Design the piece that holds a stepper motor behind the bearing wall of a small screw-driven lift, round the coupling.

- Datum: screw axis and the wall's rear face.
- Wall: 11 mm thick; two M3 screws come through it at ±19.4 mm, 4 mm above the axis. A round rim of 22 mm stands 2.5 mm proud, true to the screw.
- Screw end: stops 10.5 mm behind the face.
- Coupling: 14 mm in diameter, from 5.5 to 20.5 mm. Its clamp screws lie at 8 and 18 mm, 4.3 mm below the axis, and are turned from one side.
- Motor: NEMA 17, 42 mm square, M3 threads 4.5 mm deep on 31 × 31 mm, pilot 22 mm, shaft 20 mm long.
- Sensor block: seats on that same side, 24 mm from the axis, by two M3 screws 3.75 mm behind the face, 10 mm below and 9 mm above the axis.
- Room: a moving plate comes down to 22.6 mm above the axis.
- Motor torque 0.13 N m; dry room; 50 a year.

Motor and screw share one coupling, so both ends must be centred on one line. A single 22 mm bore runs right through and fits the wall's rim at one end and the motor's pilot at the other. It is bored in one pass, in a block milled from aluminium 6061-T6.

Length is 31 mm: the screw ends at 10.5, the motor's shaft takes 20, and 0.5 mm stays between them. The section is 48 × 42 mm. Half of 48 gives the sensor block its seat at 24 mm, and the 42 mm height stays 1.6 mm under the moving plate.

The motor's face is tapped, so its screws must enter from the wall's end. Their heads sink 4.5 mm, and M3 × 30 screws reach 3.5 mm into the motor. The motor is therefore fitted first. The housing then takes the wall's screws in two M3 threads, 10 mm deep.

Two 5 mm side holes let a key reach the coupling. They are used before the sensor block goes on.

The model, in OpenSCAD:

```openscad
// Lift housing. The screw axis is Z, from the wall's rear face at z = 0 toward the motor; +Y is up in the lift.

$fn = 96;
eps = 0.01;

LEAD_IN = 0.3;  // at the mouths of dowel holes and bearing bores
CLAMP_Y = -4.3;
CLAMP_Z = [8, 18];
PILOT = 22;
HOUSING_L = 26;
SMALL_MOTOR_SHAFT = 15;  // NEMA 11
LARGE_MOTOR_SIDE = 42;  // NEMA 17
LARGE_MOTOR_BOLTS = 15.5;
LARGE_MOTOR_SHAFT = 20;
LIFT_HOUSING_L = HOUSING_L + LARGE_MOTOR_SHAFT - SMALL_MOTOR_SHAFT;
LIFT_HALF = 24;
HEAD_Y = 41;
LIFT_SCREW_Z = 26;
MOUNT_Y = [41, 48.5];
MOUNT_BOLTS = [16, 35];
PITCH = 0.5;  // M3
CLEARANCE = 3.4;
COUNTERBORE = 6;
DRILL_POINT = 140;

LIFT_HOUSING_BOLTS = [[-19.4, 4], [19.4, 4]];
MOUNT_MID = (MOUNT_Y[0] + MOUNT_Y[1]) / 2;

// Each tool has its mouth at z = 0 and goes in along +Z.

module drill(d, depth) {
    rotate_extrude()
        polygon([
            [0, -eps], [d / 2, -eps], [d / 2, depth],
            [0, depth + d / 2 / tan(DRILL_POINT / 2)]
        ]);
}

module tapped(m, depth) {
    drill(m - PITCH, depth + 1.6 * PITCH);
    translate([0, 0, -eps])
        cylinder(d = m, h = depth + eps);
}

module for_screw(wall, sunk) {
    drill(CLEARANCE, wall + 0.2);
    translate([0, 0, -eps])
        cylinder(d = COUNTERBORE, h = sunk + eps);
}

module bore(d, depth) {
    rotate_extrude()
        polygon([
            [0, -eps], [d / 2 + LEAD_IN, -eps], [d / 2 + LEAD_IN, 0],
            [d / 2, LEAD_IN], [d / 2, depth], [0, depth]
        ]);
}

module east() {
    rotate([0, 90, 0]) children();
}

module chamfered_rectangle(x, y, c) {
    polygon([
        [-x + c, -y], [x - c, -y], [x, -y + c], [x, y - c],
        [x - c, y], [-x + c, y], [-x, y - c], [-x, -y + c]
    ]);
}

difference() {
    linear_extrude(LIFT_HOUSING_L)
        chamfered_rectangle(LIFT_HALF, LARGE_MOTOR_SIDE / 2, 3);

    // pilot
    bore(PILOT, LIFT_HOUSING_L + 0.5);

    // mount
    for (p = LIFT_HOUSING_BOLTS)
        translate([p[0], p[1], 0])
            tapped(3, 10);

    // motor: into the NEMA 17's tapped face
    for (i = [-1, 1], j = [-1, 1])
        translate([i * LARGE_MOTOR_BOLTS, j * LARGE_MOTOR_BOLTS, 0])
            for_screw(LIFT_HOUSING_L, 4.5);

    // key
    for (z = CLAMP_Z)
        translate([-LIFT_HALF, CLAMP_Y, z])
            east() drill(5, 16);

    // sensors
    for (z = MOUNT_BOLTS)
        translate([-LIFT_HALF, z - LIFT_SCREW_Z, MOUNT_MID - HEAD_Y])
            east() tapped(3, 6.5);
}
```
